- Closes the motor end of a robot's shoulder barrel and gives the cable bundle room to turn in.
- Datum: the barrel's end face and its centre.
- Barrel: outside Ø154.3, bore Ø145, four M5 threads 12 deep on Ø143, at 90° steps, in Ø15 bosses that stand into the bore and end level with the face.
- The motor stays 8 below the face.
- A bundle of Ø24.5 rises out of the barrel at radius 58, between two screws, 30° from one of them. It bends over to the centre and goes back down. Its highest point is 29.4 above the face.
- No working load, but knocks from parts and people; nothing may stand out that catches clothing.
- Dust, oil mist, splashes. Taken off for motor service.
- 200 a year.

The bundle sets the height. It reaches 29.4 mm above the barrel, so I make the cover 37 mm high with a 4.5 mm wall, which leaves 3 mm over the leads. Toward the outside the bundle stays low, and there the cover can be chamfered, 13 mm in and 20 mm down.

At 200 a year I sand-cast it in A356 over a core, parted at the rim, with 1° of draft. Only the rim is faced and the holes drilled, all from one side.

The outside is Ø154, level with the barrel. Screw heads on Ø143 would stand in the sloping wall, so four round recesses of Ø28 cut into it down to 6 mm above the rim. The heads then lie inside the outline, and a key reaches them straight. Under each recess the casting is solid down to the rim, 6 mm thick, and carries the screw's clamping force to the barrel's boss.

The model, in build123d:

```python
"""Shoulder cover."""

import math
from dataclasses import dataclass
from build123d import *

PITCH = {3: 0.5, 4: 0.7, 5: 0.8, 6: 1, 8: 1.25, 10: 1.5}  # ISO 261 coarse threads
CLEARANCE = {3: 3.4, 4: 4.5, 5: 5.5, 6: 6.6, 8: 9, 10: 11}  # ISO 273 medium holes


def polar(r, angle):
    return r * math.cos(math.radians(angle)), r * math.sin(math.radians(angle))


def ring(d, count, start=0):
    return [polar(d / 2, start + 360 * k / count) for k in range(count)]


def slope(angle):
    return math.tan(math.radians(angle))


def down(z):
    return Plane((0, 0, z), (1, 0, 0), (0, 0, -1))


@dataclass(frozen=True)
class Holes:
    """A pattern of equal holes that go in at a plane. kind: drill, ream, tap, seat (a bore that fits), pocket (flat floor), notch (open to one side) or slot (for a dowel)."""
    plane: Plane
    points: list
    d: float
    depth: float
    kind: str = "drill"
    through: bool = False
    under: float = 3  # pitches of drilled hole under a blind thread; less takes a flat-bottom drill

    def places(self, lift=0):
        return [self.plane.location * Pos(u, v, lift) for u, v in self.points]


CENTRE = [(0, 0)]
DRAFT = 1  # on each cast wall that lies along the pull
STOCK = 2
CAST_ROUND = 4
LEAD = 0.5
DOWEL_TRAVEL = {3: 1, 4: 2, 6: 2}  # A dowel that only clocks a piece lies in a radial slot, H7 wide and, by its size, so much longer, and leaves the centring to the pilot or the first dowel


@dataclass(frozen=True)
class Cap:
    """A round motor cover. z = 0 is its rim."""
    r: float
    high: float
    chamfer: tuple  # radial, axial
    bolt_r: float
    seat: float  # height of the screw heads' seats
    scallop: tuple  # diameter, radius of its place

    @property
    def holes(self):
        return Holes(down(0), ring(2 * self.bolt_r, 4), CLEARANCE[5], self.seat, through=True)


CAP_WALL = 4.5
SHOULDER_CAP = Cap(77, 37, (13, 20), 71.5, 6, (28, 78))
EDGE_ROUND = 3
LOW = (Align.CENTER, Align.CENTER, Align.MIN)


def outline(points, plane=Plane.XY):
    """A closed sketch in which each corner with a third number is rounded to that radius."""
    with BuildSketch(plane) as sketch:
        Polygon(*[p[:2] for p in points], align=None)
        for u, v, *radius in points:
            if radius:
                fillet(sketch.vertices().sort_by_distance((u, v, 0))[0], radius[0])
    return sketch.sketch


def spun(points, plane=Plane.XY):
    """The solid that an outline of radius and height sweeps round the plane's normal."""
    with BuildPart() as solid:
        revolve(outline(points, Plane(plane.origin, plane.x_dir, -plane.y_dir)), Axis(plane.origin, plane.z_dir))
    return solid.part


def rod(d, start, end, plane=Plane.XY, at=CENTRE, mode=Mode.ADD):
    """Cylinders along the plane's normal."""
    with Locations(*[plane.location * Pos(u, v, min(start, end)) for u, v in at]):
        Cylinder(d / 2, abs(end - start), align=LOW, mode=mode)


def dowel_slot(holes):
    """The mouth of a dowel's slot, which points at the plane's origin."""
    (u, v), = holes.points
    with BuildSketch(holes.plane) as slot:
        with Locations((u, v)):
            SlotCenterToCenter(DOWEL_TRAVEL[holes.d], holes.d, rotation=math.degrees(math.atan2(v, u)))
    return slot.sketch


def machine(*patterns):
    """Cuts patterns of holes. Seats get a lead-in, and a blind thread is drilled deeper."""
    for holes in patterns:
        if holes.kind == "slot":
            extrude(dowel_slot(holes), -holes.depth, mode=Mode.SUBTRACT)
            continue
        r, floor = holes.d / 2, -holes.depth
        wall = [(r + LEAD, 0), (r, -LEAD), (r, floor)] if holes.kind == "seat" else [(r, 0), (r, floor)]
        if holes.kind == "tap" and not holes.through:
            core = r - PITCH[holes.d] / 2
            wall += [(core, floor), (core, floor - holes.under * PITCH[holes.d])]
        cutter = spun([(0, 0), *wall, (0, wall[-1][1])])
        with Locations(*holes.places()):
            add(cutter, mode=Mode.SUBTRACT)


def cap_bell(cap, inset, low):
    knee, r = cap.high - cap.chamfer[1] - inset / 2, cap.r - inset
    edge = CAST_ROUND if inset else EDGE_ROUND
    return spun([(0, low), (r - low * slope(DRAFT), low), (r - knee * slope(DRAFT), knee, edge), (cap.r - cap.chamfer[0] - inset / 2, cap.high - inset, edge), (0, cap.high - inset)])


def cap_scallops(cap, wall, floor):
    """Takes the four recesses for the screw heads off, from a floor upward."""
    r = cap.scallop[0] / 2 + wall
    with Locations(*[(u, v, floor) for u, v in ring(2 * cap.scallop[1], 4)]):
        Cone(r - 0.5, r - 0.5 + 2 * cap.high * slope(DRAFT), cap.high + 10, align=LOW, mode=Mode.SUBTRACT)


def cap_skin(cap):
    """A round cover as cast, parted at its rim."""
    with BuildPart() as skin:
        add(cap_bell(cap, 0, -STOCK))
        cap_scallops(cap, 0, cap.seat)
    return skin.part


def cap_room(cap):
    """The cored room, with a boss under each recess"""
    with BuildPart() as room:
        add(cap_bell(cap, CAP_WALL, -2 * STOCK))
        cap_scallops(cap, CAP_WALL - 0.5, cap.seat - CAP_WALL if cap.seat > 10 else -3 * STOCK)
        rod(11, -3 * STOCK, cap.seat, at=cap.holes.points, mode=Mode.SUBTRACT)
    return room.part


cap = SHOULDER_CAP

with BuildPart() as cover:
    add(cap_skin(cap))
    add(cap_room(cap), mode=Mode.SUBTRACT)
    split(bisect_by=Plane.XY, keep=Keep.TOP)
    machine(cap.holes)

result = cover.part
```
